The drive screw of a positioning stage is soft stainless steel, and it turns while it pushes. Its front end needs a hard contact piece.

From the screw's front face, which is 3.7 mm across, a 2.0 mm hole runs 3.5 mm back along the axis. The piece faces a flat, hardened button 6 mm across, whose surface lies 1.2 mm in front of that face. It presses on the button with up to 100 N and rubs on it at up to 156 rpm, in PTFE grease. The button may be slightly out of square with the screw, and this must not make the carriage wander as the screw turns.

The piece is fitted first, and then has to pass through the screw's own nut, which is 3.9 mm wide inside. Plan for 900 a year.

A crowned face touches the flat button at one spot near the axis, so a button out of square neither rocks the carriage nor rubs at a large radius.

The crown has an 8 mm radius. Under 100 N the contact stress is about 1,600 MPa, too much for soft stainless steel but light work for 100Cr6 hardened to 60 HRC. The piece is turned, hardened, ground and oiled.

Its head is 3.7 mm across, flush with the screw's end, and goes through the nut with 0.1 mm all round. It is 1.2 mm long, as the gap asks. The flat shoulder behind it carries the thrust, so the adhesive only has to keep the piece from turning or falling out.

The shank is 1.96 mm in diameter and 3 mm long. That leaves 0.02 mm all round for retaining compound and 0.5 mm at the bottom of the hole, so the shoulder always seats first.

The part in OpenSCAD (millimetres):

```openscad
// Screw tip. Its apex is the origin; the shoulder takes the thrust.

$fn = 96;

BREAK = 0.3;  // broken edges
SLIP = 0.04;
TIP_OUT = 1.2;
TIP_R = 8.0;
TIP_SHANK = 2.0;
TIP_L = 3.0;
NOSE_D = 3.7;
CROWN_STEPS = 24;

// How far the tip's crown lies behind its apex at a radius.
function crown(r) = TIP_R - sqrt(TIP_R ^ 2 - r ^ 2);

rim = NOSE_D / 2;
shank_r = (TIP_SHANK - SLIP) / 2;
end = TIP_OUT + TIP_L;

module tip() {
    rotate_extrude()
        polygon(concat(
            [for (i = [0 : CROWN_STEPS]) let (r = rim * i / CROWN_STEPS) [r, crown(r)]],
            [
                [rim, TIP_OUT],
                [shank_r, TIP_OUT],
                [shank_r, end - BREAK],
                [shank_r - BREAK, end],
                [0, end]
            ]
        ));
}

tip();
```
